For transport, a short strut props a robot's folded forearm on its lower arm. Each end of the strut needs a foot: 600 a year.

- The foot rests on a cast pad, 88 by 44 mm, on the arm. The pad has draft, so its lengthwise middle line stands about 0.6 mm higher than its edges.
- Two M6 screws with 10 mm heads stay in the pad for good, 33 mm either side of its middle along the length.
- The customer slackens the screws and takes the strut out sideways, across the pad's length, without removing them.
- A steel tube, 32 mm outside, is welded to the middle of the foot. It leans about 10.6° toward one of the screws.
- Force: about 1.1 kN at rest, 3.4 kN in road shocks.

The strut has to leave sideways past screws that stay in place, so the foot is a plate with two slots open toward one long edge. They are 6.6 wide for M6 and run just past the plate's middle line. The screws therefore clamp in line with the tube.

The plate is 84 by 42, within the pad all round. The slots at ±33 mm leave a solid middle nearly 60 mm wide for the 32 mm tube and its weld.

At 3.4 kN the tube presses the plate onto the pad's middle line right under it, so bending stays small. I choose 5 mm of S235 because it welds easily to the tube and stays flat enough to slide. The outline and slots are laser cut in one pass; nothing is bent or machined.

The model, in build123d:

```python
"""Strut shoe. Its open slots slide under two screw heads on an arm."""

from build123d import *

CLEAR = {3: 3.4, 4: 4.5, 5: 5.5, 6: 6.6, 8: 9, 10: 11, 12: 13.5, 16: 17.5}
STRUT_T = 5
STRUT_SCREW_X = 33
SHOE_L = 84


def pair(x):
    return [(-x, 0), (x, 0)]


with BuildPart() as shoe:
    with BuildSketch():
        RectangleRounded(SHOE_L, 42, 3)
        with Locations(*((x, -20) for x, _ in pair(STRUT_SCREW_X))):
            SlotCenterToCenter(40, CLEAR[6], rotation=90, mode=Mode.SUBTRACT)
    extrude(amount=STRUT_T)

result = shoe.part
```
